- Keeps grease in at the joint between a robot's elbow reducer and the cap on its back.
- Reducer rim: bore 100.1, outside 130, with a 1 mm chamfer on the outer edge. Eight M4 threads on a 115 circle, starting at 22.5°.
- Cap: flat flange with the same screws, and a 100.06 spigot that passes through the gasket into the bore.
- The spigot clears a turning face by 0.85 mm if the clamped joint is 0.85 mm thick. It must not close up much further.
- Grease inside, no pressure to speak of; grit outside.
- Replaced whenever the cap comes off. 12 a year, plus spares.

The clamped thickness is given, so the sheet only has to be a little thicker: 1 mm, squeezed by 15% to 0.85 mm. That fills machining marks without much force from M4 screws. A soft, thick sheet would make the gap depend on how hard someone tightens.

NBR stands up to grease and comes as 1 mm sheet, from which the laser cuts ring and holes together. No die is needed, and spares can be cut with the next batch.

The outside is 128 mm, where the rim's chamfer begins, so the rubber is backed all the way to its edge. The bore is 101 mm and clears the spigot by about 0.5 mm all round, so it can't be pinched under it. The eight 4.5 mm holes leave at least 4 mm of rubber on either side, and the grease has no short way out past a screw.

The model, in FreeCAD:

```python
"""Elbow grease gasket."""

import math

import FreeCAD as App
import Part
from FreeCAD import Vector


def ring(pcd, count, start=0):
    """Spots on a pitch circle."""
    turns = [math.radians(start + 360 * k / count) for k in range(count)]
    return [(pcd / 2 * math.cos(a), pcd / 2 * math.sin(a)) for a in turns]


CLEAR = {4: 4.5}  # ISO 273 medium


class RV_42:
    pilot = 130
    out = 100
    cap_pcd = 115


class GREASE:  # the caps that close the reducers' backs
    gasket = 1
    screws = 8


def disc(d, z0, z1, spots=((0, 0),)):
    """Cylinders along z."""
    return [Part.makeCylinder(d / 2, z1 - z0, Vector(x, y, z0)) for x, y in spots]


rv = RV_42

part = disc(rv.pilot - 2, 0, GREASE.gasket)[0]
part = part.cut(disc(rv.out + 1, 0, GREASE.gasket)[0])
part = part.cut(disc(CLEAR[4], 0, GREASE.gasket, ring(rv.cap_pcd, GREASE.screws, 22.5)))

result = part
Part.show(result)
```
